Design the still centre of a GL45 solvent waste cap: it seals the bottle and holds three tubes and a filter. 5,000 a year.

- Rim (height 0): 30 mm bore; bottle shoulder at -24 mm.
- Polypropylene collar, turning freely round this part, which stays captive: ceiling 25 mm above its mouth, shoulder 2.5 mm thick, opening 33.5 mm. A 42 mm disc passes its thread. It clamps with 290 to 430 N.
- An FKM O-ring, 33 × 2.5 mm, keeps the rim seal loaded, screened from vapour.
- Three 1/4-28 fittings: heads 8 mm, 7 mm apart or more, undersides 8.5 mm above the tips. Tips stop 1.4 to 1.9 mm above a flat floor, on 5.1 mm ferrules; full thread starts 1.4 mm higher. Tubes to 3.2 mm.
- Filter: GL14 neck, 13.8 × 2.5 mm, at least 10 mm long, sealing on its rim; stem to 17 mm.
- Methanol, acetonitrile, unknown traces; 95 °C washing.

Unknown traces in the solvent point to PTFE. It can't be injection moulded, so it is turned from rod, with the tube ports and the filter port, all off its axis, cut on a mill.

A 0.5 mm lip seals on the rim and screens the O-ring. The 2 mm groove above squeezes the ring by about a fifth before the rim stops on solid PTFE inside 34 mm. The 42 mm flange takes the clamp, 5.5 mm above the rim, so the collar's mouth stays 4.5 mm off the bottle. A 34.2 mm bead keeps the part captive, with 0.3 mm of end play.

Tube ports lie 90 degrees apart on a 22 mm circle, which leaves 7.6 mm between heads. Their floors are 8.4 mm deep, tapped to 7 mm, so the fittings stay short of the tap's lead. The filter port sits 7.2 mm off the axis, leaving 2.1 mm of outer wall and clearing a 17 mm stem. Its neck seals on a 120 degree taper from 9.6 mm down, which drains into an 8 mm vent.

The part in CadQuery (millimetres):

```python
"""Insert."""

from math import cos, radians, sin, tan
import cadquery as cq

SHOULDER_T = 2.5
GROOVE_D, GROOVE_W, GROOVE_R = 34, 2, 0.3  # the neck's rim stops on the solid face inside it, at 20% squeeze
LIP_D, LIP_T, LIP_EDGE = 40, 0.5, 0.25  # seals on the rim and screens the O-ring from the vapour
FLANGE_D, FLANGE_T, FLANGE_EDGE = 42, 3, 0.4  # passes the crests of the GL45 thread
JOURNAL_D, END_PLAY = 33.2, 0.3
BODY_D, BODY_PROUD, BODY_EDGE_R = 33, 11, 1
BEAD_D, BEAD_LAND, BEAD_RAMP = 34.2, 0.7, 0.7
FLANGE_Z = LIP_T + GROOVE_W
FLANGE_TOP = FLANGE_Z + FLANGE_T
BEAD_Z = FLANGE_TOP + END_PLAY + SHOULDER_T
INSERT_H = BEAD_Z + BODY_PROUD
FILTER_R, FILTER_ANGLE = 7.2, 135
GL14_D, GL14_CORE, GL14_PITCH = 14.2, 12.5, 2.5
GL14_ROOT, GL14_FLANK = 1, 30  # straight flanks that clear the standard's round ridge
FILTER_MOUTH_D, FILTER_MOUTH_ANGLE = 14.3, 120
GL14_END, RELIEF_D = 8.5, 14.4  # the thread runs out into a ring groove of its own section
SEAT_DEPTH, SEAT_ANGLE, VENT_D = 9.6, 120, 8  # the rim of the filter's neck seals on this taper, which drains to the vent
PORT_R, PORT_ANGLES = 11, (-135, -45, 45)
UNF_D = 6.35
UNF_DRILL = 5.5
PORT_DEPTH, TAP_DEPTH, PORT_MOUTH_D, PASSAGE_D = 8.4, 7, 6.5, 3.3


def slope(angle):
    return tan(radians(angle))


def polar(radius, angle):
    return radius * cos(radians(angle)), radius * sin(radians(angle))


PORTS = [polar(PORT_R, angle) for angle in PORT_ANGLES]
FILTER = polar(FILTER_R, FILTER_ANGLE)


def filter_groove(root_d):
    """Corners of the GL14 groove's section."""
    inner = GL14_CORE / 2 - 0.1
    half = GL14_ROOT / 2 + (root_d / 2 - inner) * slope(GL14_FLANK)
    return [(inner, -half), (root_d / 2, -GL14_ROOT / 2), (root_d / 2, GL14_ROOT / 2), (inner, half)]


def filter_thread_turn():
    """One turn of the GL14 groove, rising from z = 0."""
    helix = cq.Wire.makeHelix(GL14_PITCH, GL14_PITCH, GL14_D / 2)
    return cq.Workplane("XZ").polyline(filter_groove(GL14_D)).close().sweep(helix, isFrenet=True)


# Lip, O-ring groove, flange, journal, bead and body
body = (
    cq.Workplane("XZ")
    .polyline([
        (0, 0), (LIP_D / 2 - LIP_EDGE, 0), (LIP_D / 2, LIP_EDGE), (LIP_D / 2, LIP_T),
        (GROOVE_D / 2, LIP_T), (GROOVE_D / 2, FLANGE_Z), (FLANGE_D / 2, FLANGE_Z),
        (FLANGE_D / 2, FLANGE_TOP - FLANGE_EDGE), (FLANGE_D / 2 - FLANGE_EDGE, FLANGE_TOP),
        (JOURNAL_D / 2, FLANGE_TOP), (JOURNAL_D / 2, BEAD_Z), (BEAD_D / 2, BEAD_Z), (BEAD_D / 2, BEAD_Z + BEAD_LAND),
        (BODY_D / 2, BEAD_Z + BEAD_LAND + BEAD_RAMP), (BODY_D / 2, INSERT_H), (0, INSERT_H),
    ])
    .close()
    .revolve(360, (0, 0), (0, 1))
)
body = body.edges(">Z").fillet(BODY_EDGE_R)
body = body.edges("%CIRCLE").filter(lambda e: abs(e.radius() - GROOVE_D / 2) < 1e-4).fillet(GROOVE_R)

# Tube ports
top = cq.Workplane("XY", origin=(0, 0, INSERT_H))
body = (
    body.copyWorkplane(top)
    .pushPoints(PORTS).cskHole(UNF_D, PORT_MOUTH_D, 90, depth=TAP_DEPTH)
    .pushPoints(PORTS).hole(UNF_DRILL, PORT_DEPTH)
    .pushPoints(PORTS).hole(PASSAGE_D)
)

# Filter port: core, seat, vent, thread and relief
body = (
    body.copyWorkplane(top)
    .pushPoints([FILTER]).cskHole(GL14_CORE, FILTER_MOUTH_D, FILTER_MOUTH_ANGLE, depth=SEAT_DEPTH)
    .copyWorkplane(cq.Workplane("XY", origin=(0, 0, INSERT_H - SEAT_DEPTH)))
    .pushPoints([FILTER]).cskHole(VENT_D, GL14_CORE, SEAT_ANGLE)
)
groove = filter_thread_turn().rotate((0, 0, 0), (0, 0, 1), -360 * GL14_END / GL14_PITCH)
for turn in range(int(GL14_END / GL14_PITCH) + 1):
    body = body.cut(groove.translate((*FILTER, INSERT_H + turn * GL14_PITCH - GL14_END)))
run_out = (*FILTER, INSERT_H - GL14_END)
relief = cq.Workplane("XZ", origin=run_out).polyline(filter_groove(RELIEF_D)).close().revolve(360, (0, 0), (0, 1))
body = body.cut(relief)

result = body
```
